- Hangs under a shaking table's aluminium boss and carries the upper ball joints of two legs.
- Datum: centre of the boss's flat face; x outward from the machine, z up.
- Boss: 450 diameter, pilot bore 80; M20 threads at x = -19 and 29, y = ±122; a 12 mm dowel at (-150, 0).
- Joints: ball centres at (0, ±150, -131.5). Each axis leans 32.8° from straight down; seen from above it runs outward along y, turned 11.7° toward the machine's centre. Flange seat 55 behind the ball, 240 diameter, with a 45° register of 160, 7 high; ten M12 screws on a 208 circle, the first 18° from outward.
- The table is lowered onto all six joints at once.
- Load: 78.5 kN a leg either way at stall; 250 kN on one leg, once, in a runaway.
- Joints are unbolted for service. Weight counts.
- 60 a year.

The block rides on the table, so it is 6061-T6. A slice of billet is turned to 440 mm with a pilot 14 mm high, and the two seats are milled on an angle plate. A third facet, at 50°, takes weight off the outer edge.

Each seat has a 45° recess of 160 mm, 8 mm deep. Its taper guides the joints in as the table comes down.

Two legs at stall pull 2 x 78.5 x 0.84 = 132 kN. In a runaway one leg pulls 250 x 0.84 = 210 kN, which makes 276 kN with the other at stall. Four M20 screws, drawn up to 150 kN each, hold 600 kN. Their heads sit in 45 mm wells behind the joints, where each pair pulls over the middle of its seat, on washers 42 mm below the boss face, and are tightened first. A 44 mm hard washer keeps the pressure on the aluminium to 132 MPa.

Bare M12 threads in aluminium would wear with each leg change. The twenty flange holes are tapped M16 x 1.5 for steel inserts.

The part in FreeCAD (millimetres):

```python
"""Joint block."""

import math
import FreeCAD as App
import Part
from FreeCAD import Vector

LOW_R, LOW_SPREAD, LOW_Z = 1005, 188, 204.5  # lower balls: out along a corner, to each side of it, height
UP_R, UP_SPREAD, UP_Z = 795, 150, 1028.5  # upper balls, parked
MID_RISE = 167  # the table's rise at mid-stroke, where the legs stand square on their seats
FIT = 0.04  # play of a pilot, off the shaft
SLIPPED = 0.03
SEAT = -55
FLANGE_PCD = 208
JOINT_SCREWS = 10
TAPER_D, TAPER_H = 160, 7  # a 45 degree register, so that the table drops onto all six at once
BOSS_Z = 1160
BOSS_PILOT_D = 80
BOSS_PILOT = 14
KNUCKLE_D, KNUCKLE_Z, KNUCKLE_FACET = 440, 975, (1060, 50)  # joint block: the lower end of its blank; where its front facet starts, and its slope
KNUCKLE_SCREWS, KNUCKLE_GRIP, KNUCKLE_WELL, KNUCKLE_DOWEL = [(x, y) for x in (-19, 29) for y in (-122, 122)], 42, 45, (-150, 0)
SEAT_INSERT_D, SEAT_INSERT_L = 16, 20  # for the flange screws: each holds 109 kN in the block, twice its screw's preload
SEAT_INSERT_PITCH = 1.5
SCREW_CLEARANCE = 22  # M20
X = Vector(1, 0, 0)
Y = Vector(0, 1, 0)
Z = Vector(0, 0, 1)


def turned(angle, out, side=0, z=0):
    """A point that lies out along the given direction, and to its left."""
    return App.Rotation(Z, angle).multVec(Vector(out, side, z))


def frame(at, z_dir, x_dir):
    """A place with its z along z_dir and its x as near to x_dir as can be."""
    return App.Placement(at, App.Rotation(x_dir, z_dir.cross(x_dir), z_dir, "ZXY"))


def lay_seat(hand):
    """The block's seat for one leg, seen from the boss, with x pointing outward; hand 1 leans anticlockwise."""
    low = turned(-60 * hand, LOW_R, hand * LOW_SPREAD, LOW_Z)
    high = Vector(UP_R, -hand * UP_SPREAD, UP_Z)
    square = high + Z * MID_RISE - low
    return frame(high - Vector(UP_R, 0, BOSS_Z), -square, X) * App.Placement(Vector(0, 0, SEAT), App.Rotation())


def circle_of(count, pcd, z, start=0.5):
    return [turned(360 * (k + start) / count, pcd / 2, 0, z) for k in range(count)]


def drilled(at, along, d, depth):
    """What a drill takes away, from just outside the face."""
    return Part.makeCylinder(d / 2, depth + 0.5, at - along * 0.5, along)


KNUCKLE_SEATS = [lay_seat(hand) for hand in (1, -1)]
KNUCKLE_FRONT = frame(Vector(KNUCKLE_D / 2, 0, KNUCKLE_FACET[0] - BOSS_Z), App.Rotation(Y, -KNUCKLE_FACET[1]).multVec(-Z), Y)
REGISTER_H = TAPER_H + 1
PILOT_R = (BOSS_PILOT_D - FIT) / 2
KNUCKLE_OUT = [(0, KNUCKLE_Z - BOSS_Z), (KNUCKLE_D / 2, KNUCKLE_Z - BOSS_Z), (KNUCKLE_D / 2, -2), (KNUCKLE_D / 2 - 2, 0), (PILOT_R, 0),
               (PILOT_R, BOSS_PILOT - 1), (PILOT_R - 1, BOSS_PILOT), (0, BOSS_PILOT)]


def seat_inserts(seat):
    along = seat.Rotation.multVec(-Z)
    solids = []
    for point in circle_of(JOINT_SCREWS, FLANGE_PCD, 0):
        at = seat.multVec(point)
        solids.append(drilled(at, along, SEAT_INSERT_D, SEAT_INSERT_L + 3))
        solids.append(drilled(at, along, SEAT_INSERT_D - SEAT_INSERT_PITCH, SEAT_INSERT_L + 5.5))
    return solids


def register():
    """The taper that centres a joint's housing."""
    return Part.makeCone(TAPER_D / 2 - REGISTER_H, TAPER_D / 2 + 1, REGISTER_H + 1, Vector(0, 0, -REGISTER_H))


profile = [Vector(r, 0, z) for r, z in KNUCKLE_OUT]
block = Part.Face(Part.makePolygon(profile + profile[:1])).revolve(Vector(0, 0, 0), Z, 360)

size = 1200
for face in (*KNUCKLE_SEATS, KNUCKLE_FRONT):
    waste = Part.makeBox(size, size, size, Vector(-size / 2, -size / 2, 0))
    block = block.cut(waste.transformed(face.toMatrix()))

for seat in KNUCKLE_SEATS:
    block = block.cut(register().transformed(seat.toMatrix()))
    block = block.cut(seat_inserts(seat))

# the heads lie above the joints
well_depth = BOSS_Z - KNUCKLE_Z
block = block.cut([Part.makeCylinder(KNUCKLE_WELL / 2, well_depth, Vector(x, y, -KNUCKLE_GRIP), -Z) for x, y in KNUCKLE_SCREWS])
block = block.cut([drilled(Vector(x, y, 0), -Z, SCREW_CLEARANCE, KNUCKLE_GRIP + 1) for x, y in KNUCKLE_SCREWS])

dowel_r = (12 + SLIPPED) / 2
dowel_hole = drilled(Vector(*KNUCKLE_DOWEL, 0), -Z, 2 * dowel_r, 16)
dowel_point = Part.makeCone(dowel_r, 0, dowel_r / math.tan(math.radians(59)), Vector(*KNUCKLE_DOWEL, -16), -Z)
block = block.cut(dowel_hole.fuse(dowel_point))

result = block.removeSplitter()
Part.show(result)
```
